A single motor drives both sides of an engraver's gantry, and this member takes the drive to the far side. From its motor end, a clamp coupler with a 5 mm bore grips the first 7.5 mm. A toothed pulley, also 5 mm in the bore, is locked by M3 set screws 479.5 mm along. A ball bearing of 5 mm bore and 5 mm width supports it from 497 to 502 mm, and nothing may stand out beyond that bearing. It turns at 150 rpm in both directions and passes up to 0.28 N·m. With 15 N on the belt, at 6.37 mm radius, the far pulley should lag by less than 0.1 mm. Yearly need: 20,000.

Coupler, pulley and bearing all have a 5 mm bore, so one plain diameter serves the whole length. Ground and chromed 5 mm shafting to g6 can be bought ready to fit all three. It is sawn and faced to 502 mm, which ends it flush with the bearing. Both ends have a 0.4 mm chamfer, to enter the bores.

Twist decides whether 5 mm is enough. 15 N x 6.37 mm = 96 N·mm over 472 mm gives 96 x 472 / (80,000 x 61) = 0.009 rad, or 0.06 mm at the belt. Stress is no concern: 0.28 N·m gives 16 x 280 / (π x 4.99³) = 11 MPa.

A set screw hardly bites into a hardened round surface and could slip at each reversal. So one flat, 8 mm long and 0.5 mm deep, is milled under one of the pulley's screws. It is longer than the screw is wide, which leaves room to align the pulley.

CAD program (CadQuery, mm):

```python
"""Cross shaft."""

import cadquery as cq

RAIL = 20
FRAME_W = 520
RAIL_X = (FRAME_W - RAIL) / 2
PLATE_T = 3
BEARING_W = 5
SHIM_T = 1
WHEEL_STACK = 2 * BEARING_W + SHIM_T
SPACER_L = 6
HALF_GAP = WHEEL_STACK / 2 + SPACER_L
PULLEY_HUB = 7
PULLEY_TRACK = 7
PULLEY_MID = PULLEY_HUB + PULLEY_TRACK / 2
SHAFT_D = 4.99
SHAFT_FLAT = 2
COUPLER_L = 16
SIDE_X = RAIL_X + HALF_GAP
END_FLANGE_T = 1
COUPLER_X = -245
SHAFT_FROM, SHAFT_TO = COUPLER_X + COUPLER_L / 2 + 0.5, SIDE_X + PLATE_T + END_FLANGE_T
SHAFT_L = SHAFT_TO - SHAFT_FROM
SHAFT_FLAT_AT, SHAFT_FLAT_L = RAIL_X - PULLEY_MID + PULLEY_HUB / 2 - SHAFT_FROM, 8

shaft = cq.Workplane("XY").circle(SHAFT_D / 2).extrude(SHAFT_L).edges("%CIRCLE").chamfer(0.4)

# under the pulley's set screw
flat = (
    cq.Workplane("XY")
    .box(SHAFT_D, SHAFT_D, SHAFT_FLAT_L, centered=(False, True, True))
    .translate((SHAFT_FLAT, 0, SHAFT_FLAT_AT))
)

result = shaft.cut(flat)
```
